- Lower half of the housing round a drone's eight power sockets, on its power board.
- Datum: the board's top face, at the centre.
- Sockets: one every 45°, the first 22.5° from the x axis. Each body stands on the board from radius 15 to 26, 9 wide. Its round nose, 9 in diameter with its axis at z = 8, runs out to radius 42.
- The sockets are dropped in from above and soldered after this part is laid down.
- A fuse on the board, at the centre, needs an opening of 6 x 10.
- The upper half meets this one at z = 8. M2.5 screws come up through the board at (±9, 0) into two posts of the upper half, which end at z = 1.5.
- Room for plugs: stay within radius 35.
- Up to 25.2 V and 180 A nearby; outdoors.
- 1,000 a year.

Live contacts call for an insulating, flame-retardant housing, and the many openings would be slow to machine. A moulding in glass-filled nylon of V0 grade makes them all at once.

It is a shallow cup with sixteen facets, 59 mm across the flats, with walls of 1.8 mm and a floor of 1.5. It parts at z = 8, the sockets' axes. Each nose therefore lies in an open half-round seat of 9.2 mm, and the sockets can be lowered in without threading them through holes. The walls narrow by 2° toward the floor for release.

Eight windows in the floor, 11.4 x 9.4 mm, let the sockets stand directly on the board with 0.2 mm all round. Ribs of at least 2.6 mm remain between them. A central window clears the fuse.

Two 2.9 mm holes pass the screws. The upper half's posts press on the floor there and clamp it to the board.

CAD program (CadQuery, mm):

```python
"""Hub base."""

from math import cos, pi, radians, tan
import cadquery as cq

CLEAR = {2: 2.4, 2.5: 2.9, 3: 3.4}
ARMS = 8
ARM_ANGLES = [247.5 + k * 360 / ARMS for k in range(ARMS)]  # one socket at each
HUB_AF = 59
HUB_EDGE = 1.2
HUB_WALL = 1.8
HUB_FLOOR = 1.5
HUB_DRAFT = 2
HUB_SCREW_R = 9
HUB_PLAY = 0.2
FUSE_WINDOW = (6, 10)
JACK_D = 9
JACK_Z = 8
JACK_BODY = (15, 26)
FUSE_AT = (0, 0)
HUB_SCREWS = [(s * HUB_SCREW_R, 0) for s in (1, -1)]


def hub_section(z, inset=0.0):
    """The drum at height z, less inset all round; it is widest at its seam."""
    flat = HUB_AF / 2 - inset - abs(z - JACK_Z) * tan(radians(HUB_DRAFT))
    section = cq.Sketch().regularPolygon(flat / cos(pi / (2 * ARMS)), 2 * ARMS, 90 / ARMS)
    return section.moved(cq.Location(cq.Vector(0, 0, z)))


def hub_room(floor):
    """The inside of one half of the drum, from the seam to that height."""
    return (
        cq.Workplane("XY")
        .placeSketch(*[hub_section(z, HUB_WALL) for z in (floor, JACK_Z)])
        .loft()
        .faces("<Z")
        .edges()
        .fillet(HUB_WALL / 2)
    )


def jack_seats():
    """The round seats for the sockets' noses, half in each half of the drum."""
    seat = (
        cq.Workplane("YZ", origin=(JACK_BODY[1], 0, JACK_Z))
        .circle((JACK_D + HUB_PLAY) / 2)
        .extrude(HUB_AF / 2 - JACK_BODY[1] + 1)
    )
    seats = cq.Workplane("XY")
    for a in ARM_ANGLES:
        seats = seats.add(seat.rotate((0, 0, 0), (0, 0, 1), a))
    return seats.combine()


def hub_half(end, floor):
    """A cup from the seam to the height end, with a bevelled edge there."""
    bevel = end + HUB_EDGE * (1 if end < JACK_Z else -1)
    return (
        cq.Workplane("XY")
        .placeSketch(hub_section(end, HUB_EDGE), hub_section(bevel), hub_section(JACK_Z))
        .loft(ruled=True)
        .cut(hub_room(floor))
        .cut(jack_seats())
    )


inner, outer = JACK_BODY
jack_windows = (
    cq.Workplane("XY")
    .polarArray((inner + outer) / 2, ARM_ANGLES[0], 360, ARMS)
    .rect(outer - inner + 2 * HUB_PLAY, JACK_D + 2 * HUB_PLAY)
    .extrude(HUB_FLOOR + 1)
    .edges("|Z")
    .fillet(2 * HUB_PLAY)
)
fuse_window = (
    cq.Workplane("XY")
    .center(*FUSE_AT)
    .rect(*FUSE_WINDOW)
    .extrude(HUB_FLOOR + 1)
    .edges("|Z")
    .fillet(1)
)
base = (
    hub_half(0, HUB_FLOOR)
    .cut(jack_windows)
    .cut(fuse_window)
    .pushPoints(HUB_SCREWS)
    .circle(CLEAR[2.5] / 2)
    .cutBlind(HUB_FLOOR + 1)
)

result = base
```
